A round furnace casing needs its top edge stiffened on the outside, where it is lifted. The casing's shell is 1400 mm across and 5 mm thick. Take its top edge as the datum. A cover plate, 1420 mm across, lies on that edge.

Four lifting lugs, 15 mm thick and 90 degrees apart, stand against the casing from 10 to 145 mm below the edge. Their eyes are 56 mm down and 44 mm out from the shell. The empty furnace weighs 2130 kg, and two lugs may have to carry all of it, which is 10.4 kN each.

Room is short in two places: a bracket hangs 14 mm off the shell, and a valve guide sits on the shell 98 mm below the edge. The casing stands in a dry workshop. One per furnace, 30 a year.

A lug is pulled upward 44 mm outside the shell, so it tilts: its foot pulls outward and its top presses in. At 10.4 kN that is about 460 N·m on a 5 mm wall. The rim goes where the top of the lug presses, and spreads the push along the shell.

It is a strip of S235, 10 mm thick and 48 mm high, rolled to a ring and welded. Rolling strip wastes far less than cutting a ring of this size from plate, and mild steel welds readily to shell and lugs.

At 10 mm the strip is twice as thick as the shell and has eight times its bending stiffness per millimetre of height. It also brings the outside to 1420 mm, flush with the cover plate, and stays 4 mm clear of the bracket. With its top level with the shell's edge, it backs the upper 38 mm of each lug.

CAD program (CadQuery, mm):

```python
"""Rim. Its lower edge lies on z = 0, and the shell's top edge, the datum, is at z = 48. DECK_Z, SHELL_TOP and RIM_Z are heights above the floor."""

import cadquery as cq

SHELL_R = 700
DECK_Z = 1690
DECK_T = 12
SHELL_TOP = DECK_Z - DECK_T
RIM_R, RIM_Z = 710, 1630

d = 2 * RIM_R
hole = 2 * SHELL_R
h = SHELL_TOP - RIM_Z

result = cq.Workplane("XY").circle(d / 2).circle(hole / 2).extrude(h)
```
